This piece closes a delivery cabin's welded steel frame and carries the equipment above the goods. Datum: its upper face on the cabin's axis, x right, y rearward.

- Side walls: inner faces at x ±165.
- Depth camera, 90 mm wide, 25 mm high and 25 mm deep: two M3 screws 45 mm apart; mounting face centred at y -199, 15 mm up, looking forward and 40° down.
- Front panel: bosses for 3.5 mm thread-forming screws at x ±156, 11 mm up, ending at y -206.
- Rear frame: M4 screws at x ±40, 12 mm up, meeting a face at y 175.
- Load camera: 14 mm barrel looking down at (0, -40), M3 screws 20 mm to each side.
- Battery, 0.72 kg: M3 screws 40 mm to each side of (-95, 75).
- Circuit board: M3 holes at ±74, ±44 about (35, 100).
- A screwdriver must pass from below at x ±136, y 101 and y -82.

The goods' liner ends 7 mm below the datum. 3,000 a year.

Most of these items want a hole in a flat plate; three groups want a face at an angle. One 2 mm DC01 sheet gives both: laser-cut, with four tabs bent up from its edges, then welded to the walls and powder-coated.

The rear tab is 110 mm wide and holds two M4 clinch nuts, so the rear frame is screwed on without a spanner behind the tab. Two 17 mm tabs at the front corners meet the front panel's bosses. The middle tab, 64 mm wide, is bent up by 50°, so a camera mounted square on it looks 40° down without a wedge.

At 2 mm the sheet leaves about 5 mm over the liner. The plate is 330 mm wide and fits between the walls. M3 clinch nuts take the load camera and the battery, and pressed standoffs the board. Four 12 mm holes let the screwdriver through. Two large windows lighten the plate.

The model, in CadQuery:

```python
"""Roof. The program's z = 0 is the ground, 930 mm below the brief's datum; x and y are the same."""

from math import cos, radians, sin, tan
import cadquery as cq

SIDES = (-1, 1)
SHEET = 2
M3_FREE = 3.4
CLINCH_HOLE = {3: 4.2, 4: 5.4, 5: 6.4}
STANDOFF_HOLE = 4.2


def grid(x, y, cx=0, cy=0):
    """The four corners at +-x, +-y about a centre."""
    return [(cx + i * x, cy + j * y) for i in SIDES for j in SIDES]


def pair(x, y):
    return [(s * x, y) for s in SIDES]


def shifted(points, by):
    return [(x + by[0], y + by[1]) for x, y in points]


TOP_SLOPE = 9.5
EAVES_Z = 986
EAVES = cq.Plane((0, 0, EAVES_Z), (1, 0, 0), (0, -sin(radians(TOP_SLOPE)), cos(radians(TOP_SLOPE))))
SEAM_X = 167
COVER_BOSSES = grid(136, 90)
BACK_FRAME_Y = 175
ROOF_Z = 930
HEADER_BOSSES, HEADER_TAB_Y = pair(156, 941), -206
CAMERA_TAB_Y, CAMERA_DIP, CAMERA_HOLES = -184.5, 40, pair(22.5, 0)  # the dip is in degrees below level
LOAD_CAMERA, LOAD_CAMERA_EARS = (0, -40), pair(20, 0)
CABIN_BOARD_AT = (35, 100)
CABIN_BOARD_HOLES = grid(74, 44)
CABIN_BATTERY_AT, CABIN_BATTERY_EARS = (-95, 75), pair(40, 0)
BACK_FRAME_TOP = pair(40, 942)


def level(z):
    return cq.Workplane("XY", origin=(0, 0, z))


def across(y):
    """Sketch in x and z; the normal points to the front."""
    return cq.Workplane("XZ", origin=(0, y, 0))


def along(x):
    """Sketch in y and z; the normal points to +x."""
    return cq.Workplane("YZ", origin=(x, 0, 0))


def holes(plane, centres, d, depth):
    """Cutters for holes that go in against the plane's normal."""
    return plane.pushPoints(centres).circle(d / 2).extrude(-depth)


def window(plane, centre, w, h, depth, r):
    return plane.center(*centre).rect(w, h).extrude(-depth).edges("|Z").fillet(r)


def folded(plane, middle, t, width, inside=1):
    """Sheet of thickness t along a middle line; inside is the bends' inner radius in thicknesses."""
    points = [cq.Vector(*p) for p in middle]
    normals = [(b - a).normalized().cross(cq.Vector(0, 0, 1)) for a, b in zip(points, points[1:])]
    mitres = [normals[0], *((a + b) * (1 / (1 + a.dot(b))) for a, b in zip(normals, normals[1:])), normals[-1]]
    right, left = ([(p + m * (s * t / 2)).toTuple() for p, m in zip(points, mitres)] for s in (1, -1))
    sketch = cq.Sketch().polygon([*right, *left[::-1], right[0]])
    for k in range(1, len(points) - 1):
        outer, inner = (right[k], left[k]) if normals[k - 1].cross(normals[k]).z > 0 else (left[k], right[k])
        sketch = sketch.reset().vertices(cq.selectors.NearestToPointSelector(inner)).fillet(inside * t)
        sketch = sketch.reset().vertices(cq.selectors.NearestToPointSelector(outer)).fillet((inside + 1) * t)
    return plane.placeSketch(sketch.reset()).extrude(width)


def camera_plane():
    """On the roof's front tab, z along the depth camera's view."""
    view = (0, -cos(radians(CAMERA_DIP)), -sin(radians(CAMERA_DIP)))
    root = cq.Plane((0, CAMERA_TAB_Y, ROOF_Z - SHEET / 2), (1, 0, 0), view)
    return cq.Plane(root.toWorldCoords((0, 22, SHEET / 2)).toTuple(), (1, 0, 0), view)


DRIVER_HOLE = 12


def driver_ways(z):
    """Where a driver, held in the upper compartment, passes this height on its way to the top cover's screws."""
    return [(p.x, p.y + (p.z - z) * tan(radians(TOP_SLOPE))) for p in map(EAVES.toWorldCoords, COVER_BOSSES)]


top, z, half = level(ROOF_Z), ROOF_Z - SHEET / 2, SEAM_X - SHEET
tab_end = camera_plane().toWorldCoords((0, 9, -SHEET / 2))
side = [(half, 160), (half, -196), (145, -196), (145, -206), (52, -206), (52, -172)]

part = (
    top.polyline(side + [(-x, y) for x, y in side[::-1]]).close().extrude(-SHEET)
    .union(folded(along(-55), [(150, z), (BACK_FRAME_Y - 1, z), (BACK_FRAME_Y - 1, 950)], SHEET, 110))
    .union(folded(along(-32), [(-165, z), (CAMERA_TAB_Y, z), (tab_end.y, tab_end.z)], SHEET, 64))
)
for x in (-half, half - 17):
    part = part.union(folded(along(x), [(-190, z), (HEADER_TAB_Y + 1, z), (HEADER_TAB_Y + 1, 947)], SHEET, 17))

ears = shifted(LOAD_CAMERA_EARS, LOAD_CAMERA) + shifted(CABIN_BATTERY_EARS, CABIN_BATTERY_AT)
result = (
    part.cut(holes(top, [LOAD_CAMERA], 15, SHEET))
    .cut(window(top, (20, -100), 170, 60, SHEET, 15))
    .cut(window(top, CABIN_BOARD_AT, 120, 70, SHEET, 15))
    .cut(holes(top, shifted(CABIN_BOARD_HOLES, CABIN_BOARD_AT), STANDOFF_HOLE, SHEET))
    .cut(holes(top, ears, CLINCH_HOLE[3], SHEET))
    .cut(holes(top, driver_ways(ROOF_Z), DRIVER_HOLE, SHEET))
    .cut(holes(across(BACK_FRAME_Y - SHEET), BACK_FRAME_TOP, CLINCH_HOLE[4], SHEET))
    .cut(holes(across(HEADER_TAB_Y), HEADER_BOSSES, 3.9, SHEET))
    .cut(holes(cq.Workplane(camera_plane()), CAMERA_HOLES, M3_FREE, SHEET))
)
```
